Users push interchangeable heads on to a printer by hand, often without seeing the locating pins. A guide on each side of the mount should bring the head into line first.

- The mounting plate is 61 mm wide and 6 mm thick; the head is 60 mm wide.
- The pins stand 10 mm out of the plate's front face. Their tips find their holes if the head is within 1.7 mm sideways.
- Each side edge of the plate has two M3 threads, 3 mm behind the front face, 11 and 37 mm above the lower edge.
- Nothing may hang below the plate's lower edge, since the work passes close underneath.
- Loads are those of a hand pushing a 1 kg head slightly askew.
- Two guides go on each machine, 200 a year.

The guide has to catch the head before the pins do. It stands 12 mm ahead of the plate, 2 mm more than the pins. When the pins' tips reach the head, the bevels leave it about 1.7 mm of play on each side, just what the tips accept. Another 2 mm in, the play is down to 0.5 mm.

The nose is bevelled by 2.5 mm over a length of 4 mm. The mouth between the two guides is thus 66 mm wide, and a head that arrives up to 3 mm off is steered in.

I saw the guides from bevelled 6061 strip, 8 x 18 mm, in 48 mm lengths. Both edges of the nose are bevelled, so the same piece fits left and right. Two plain 3.4 mm holes take the screws from outside. Anodising gives the rubbing faces a hard skin.

The model, in OpenSCAD:

```openscad
/* Head guide. Its bevelled nose steers the head onto the pins.
The origin is the guide's middle, and the nose points to -Y: the plate's front face lies at y = 3, its lower edge at z = -24. */

$fn = 96;
eps = 0.01;

CLEARANCE = 3.4;  // M3
SLIDE_Y = 277;
HEAD_PLATE_T = 6;
HEAD_PLATE_Y = SLIDE_Y - HEAD_PLATE_T;
GUIDE_T = 8;
GUIDE_Y = 259;
GUIDE_TOP = 190;
GUIDE_LEAD = [2.5, 4];
HEAD_Z = 142;
SCREW_PITCH = 26;

HEAD_GUIDE_Y = (GUIDE_Y + SLIDE_Y) / 2;

module guide_section() {
    front = GUIDE_Y - HEAD_GUIDE_Y;
    back = SLIDE_Y - HEAD_GUIDE_Y;
    polygon([
        [GUIDE_T / 2 - GUIDE_LEAD[0], front],
        [GUIDE_T / 2, front + GUIDE_LEAD[1]],
        [GUIDE_T / 2, back],
        [-GUIDE_T / 2, back],
        [-GUIDE_T / 2, front + GUIDE_LEAD[1]],
        [-GUIDE_T / 2 + GUIDE_LEAD[0], front]
    ]);
}

// Through holes for the screws
module guide_holes() {
    for (z = [-SCREW_PITCH / 2, SCREW_PITCH / 2])
        translate([0, HEAD_PLATE_Y + HEAD_PLATE_T / 2 - HEAD_GUIDE_Y, z])
            rotate([0, 90, 0])
                cylinder(d = CLEARANCE, h = GUIDE_T + 2 * eps, center = true);
}

difference() {
    linear_extrude(height = GUIDE_TOP - HEAD_Z, center = true)
        guide_section();
    guide_holes();
}
```
